Please design the fine-dust separator of a bagless dock: twelve small cyclones in one piece, 50,000 a year.

Datum: the common axis, z = 0 at the flat cover above, which reaches to radius 46. From the cover hang twelve outlet pipes, 7.8 across and 11 long, on radius 35.5, one every 30° from 0°. It also has three pegs, 2.9 × 3 long, on radius 42.2 at 15°, 135° and 255°, and a central post 9 thick.

Air rises round the post in a tube of 24.4 bore, whose end butts against your piece at z = -6. A ring at z = -26 to -27.5 has twelve holes of 10.9 on radius 32.6. From there to z = -52.4 a mesh of 38.3 inner radius surrounds everything. A plate at z = -52.4 to -54 has twelve 8.45 holes on radius 32; dust must drop out below it. One central screw clamps the stack. The air is dry and dusty.

Twelve cyclones in one shot need cores that all leave the same way, so the piece is moulded in ABS with every cone open at the top and narrowing downward.

The head is a disc 91.6 across and 6 thick. A well of 52 mm, 4.4 deep, takes the rising air through a 24.4 hole and spreads it to twelve slots, 4.3 wide, which the cover closes. Each slot enters its cone along the wall and so starts the spin. Together they pass 12 × 4.3 × 4.4 = 227 mm².

Inside, each cone goes from 15 mm to 8.6 and then 5.8, with a 5.4 dust outlet at z = -56, below the plate. The wall is 1.1. The cones lean in, from radius 35.5 at the head to 31.9 at the tip. Upright, they would reach 35.5 + 5.4 = 40.9 at the ring and hit the mesh at 38.3.

Twelve 3 mm holes lie between the cones; three take the pegs.

The model, in CadQuery:

```python
"""Cone pack. The flat cover, z = 0 in the brief, lies at z = 270 here; +z is up in both."""

import math
import cadquery as cq

DRAFT = 1
CONES, CONE_WALL = 12, 1.1
CONE_ROWS = [(264, 35.5, 8.6), (244, 32.6, 5.4), (214, 31.9, 4)]  # height, radius of the centre, radius
PACK_R, PACK_TOP = 45.8, 270


def narrowing(height, draft=DRAFT):
    return height * math.tan(math.radians(draft))


def cone(less):
    rows = [
        cq.Wire.makeCircle(radius - less, cq.Vector(centre, 0, z), cq.Vector(0, 0, 1))
        for z, centre, radius in CONE_ROWS
    ]
    return cq.Workplane(obj=cq.Solid.makeLoft(rows, True))


def turned(body, degrees):
    return body.rotate((0, 0, 0), (0, 0, 1), degrees)


low, centre, radius = CONE_ROWS[0]
height = PACK_TOP - low
floor = low + 1.6

pack = (
    cq.Workplane("XZ")
    .polyline([
        (12.2, low),
        (PACK_R - narrowing(height, 0.75), low),
        (PACK_R, PACK_TOP),
        (26, PACK_TOP),
        (26 - narrowing(PACK_TOP - floor), floor),
        (12.2, floor),
    ])
    .close()
    .revolve(360, (0, 0, 0), (0, 1, 0))
)

rib = (
    cq.Workplane("XY", origin=(PACK_R - 0.1, 0, PACK_TOP))
    .rect(1.8, 1.4)
    .extrude(-height, taper=0.75)
)
for k in range(6):
    pack = pack.union(turned(rib, 60 * k))

bore_r = radius - CONE_WALL
bore = cq.Workplane(
    obj=cq.Solid.makeCone(bore_r, bore_r + narrowing(height), height, cq.Vector(centre, 0, low))
)
# tangential inlets
inlet = (
    cq.Workplane("XY", origin=((23 + centre) / 2, (2.8 + 7.1) / 2, PACK_TOP))
    .rect(centre - 23, 7.1 - 2.8)
    .extrude(floor - PACK_TOP, taper=DRAFT)
)
for k in range(CONES):
    pack = pack.cut(turned(bore, 360 * k / CONES)).cut(turned(inlet, 360 * k / CONES))

pack = pack.cut(
    cq.Workplane("XY", origin=(0, 0, floor))
    .polarArray(42.2, 180 / CONES, 360, CONES)
    .circle(1.5)
    .extrude(PACK_TOP - floor)
)

tip, centre, radius = CONE_ROWS[2]
# dust outlets
outlet = (
    cq.Workplane("XY", origin=(centre, 0, tip))
    .circle(radius - 0.5)
    .circle(2.7)
    .extrude(1)
)
shell = cone(0).cut(cone(CONE_WALL)).union(outlet)
for k in range(CONES):
    pack = pack.union(turned(shell, 360 * k / CONES))

result = pack
```
